Between a robot's roll joint and its forearm tube we need an adapter, 150 a year. Measure from the joint flange's Ø134 collar, outward along the arm.

The flange has a Ø120 spigot, 22 long, standing up from the collar. At 11 it has threads for eight radial M6 countersunk screws and places for three Ø8 dowels, whose holes are not made until the adapter is on. The adapter should be flush with the collar.

The tube is Ø100 outside with a 4 mm wall, and its end is at 50. It is thin aluminium and must not be weakened by heat. Power wires run through the middle.

The drives can load the part with 459 Nm in twist and 1500 Nm or more in bending. The bending comes from the base drive: its 1140 Nm, with the level forearm held at the wrist, 690 from the base axis, makes 1.65 kN there, 592 from the collar, or about 980 Nm. With the upper arm leaning back the wrist comes nearer to that axis and the bending grows: at 450 it is 1500 Nm. The arm is handled and wiped down, so keep the outside smooth.

Welding would soften the tube near its most loaded end, so I bond it. The adapter is turned from 6061-T6 hollow bar and ends in a 60 mm long pilot of Ø91.6, which leaves a 0.2 mm glue line in the tube's Ø92 bore. Over that area 459 Nm of twist is only about 0.6 MPa in the adhesive, and 1500 Nm of bending about 3.8 MPa. Two opposed Ø8 cross pins fix the angle and back up the bond. Their holes are drilled and reamed through tube and pilot together, dry in the bonding jig.

At the joint end a Ø120 socket, 23 deep, fits over the spigot. The wall round it is 7 mm, flush with the collar. In twist each dowel takes 459 / (3 x 0.060) = 2.6 kN, or 46 MPa on that wall. In 1500 Nm of bending the most loaded one would take 19 kN, or 342 MPa, if the dowels bore it all alone, and the alloy yields at 240 MPa. So the adapter must sit hard on the collar when the holes are reamed; the collar's face then takes the push. At worst one dowel pulls against the far side of that face, 120 away: 1500 / 0.120 = 12.5 kN, or 223 MPa. With the wrist much nearer to the base axis than 450 its hole would still yield, and the joints' ranges allow that, so the controller must be given a zone that keeps the wrist at least 450 out. So that the dowels share the load, their holes are drilled and reamed through adapter and spigot together, screwed up dry, and the pair is match-marked. The model's Ø8 holes only show where they go. The screws are countersunk.

A short cone leads from Ø134 to the tube's Ø100. The Ø82 bore leaves the wires ample room; with it the pilot sees about 56 MPa in bending.

The model, in OpenSCAD:

```openscad
// Forearm root.
// Sits on the roll joint's flange, and tapers to the forearm tube.

$fn = 96;
eps = 0.1;

CLEARANCE = 6.6;  // for M6
LEAD_IN = 0.5;
SUNK = 0.3;  // countersunk heads lie this far under a curved face
FORE_TUBE_D = 100;
TUBE_WALL = 4;
TUBE_NECK = 14;
// each tube is bonded over its ends' pilots with structural epoxy, and cross-pinned
TUBE_PILOT = 60;
GLUE_LINE = 0.2;
TUBE_PIN_D = 8;
FOREARM_BORE = 82;

collar = 134;  // output flange
spigot_d = 120;
spigot_l = 22;
count = 8;  // screws in each of the main circles
dowel_d = 8;  // radial dowels
dowels = [1, 4, 7];  // their places, in pitches of the screws
ROOT_L = 36;

pilot = FORE_TUBE_D - 2 * (TUBE_WALL + GLUE_LINE);
shoulder = ROOT_L + TUBE_NECK;
top = shoulder + TUBE_PILOT;
pilot_chamfer = 1;


// Holes run downward from the face at z = 0.
module drilled(d, depth) {
    translate([0, 0, -depth])
        cylinder(d = d, h = depth + eps);
}

module countersunk(d, depth) {
    mouth = 2.24 * d + 2 * SUNK;
    rotate_extrude()
        polygon([
            [0, -depth],
            [CLEARANCE / 2, -depth],
            [CLEARANCE / 2, (CLEARANCE - mouth) / 2],
            [mouth / 2 + eps, eps],
            [0, eps]
        ]);
}

// A place on a cylinder of diameter d, facing outward.
module around(d, angle, z) {
    rotate([0, 0, angle])
        translate([d / 2, 0, z])
            rotate([0, 90, 0])
                children();
}

module body() {
    rotate_extrude($fn = 240)
        polygon([
            // spigot's seat and collar
            [spigot_d / 2, LEAD_IN],
            [spigot_d / 2 + LEAD_IN, 0],
            [collar / 2 - LEAD_IN, 0],
            [collar / 2, LEAD_IN],
            [collar / 2, spigot_l + 4],
            // neck and pilot for the tube
            [FORE_TUBE_D / 2, ROOT_L],
            [FORE_TUBE_D / 2, shoulder],
            [pilot / 2, shoulder],
            [pilot / 2, top - pilot_chamfer],
            [pilot / 2 - pilot_chamfer, top],
            [FOREARM_BORE / 2 + LEAD_IN, top],
            [FOREARM_BORE / 2, top - LEAD_IN],
            // bore
            [FOREARM_BORE / 2, spigot_l + 1],
            [spigot_d / 2, spigot_l + 1]
        ]);
}

difference() {
    body();

    // The radial screws, which take out the spigot's play.
    for (k = [0 : count - 1])
        around(collar, (k + 0.5) * 360 / count, spigot_l / 2)
            countersunk(6, 8);

    // Dowels carry torque and tilt across a spigot; their uneven spacing
    // lets a pair go together only as it was reamed.
    for (k = dowels)
        around(collar, k * 360 / count, spigot_l / 2)
            drilled(dowel_d, 8);

    // Two opposed pins set an end's turn on its tube, and back up the bond.
    for (angle = [0, 180])
        around(FORE_TUBE_D, angle, shoulder + TUBE_PILOT / 2)
            drilled(TUBE_PIN_D, (FORE_TUBE_D - FOREARM_BORE) / 2 + 1);
}
```
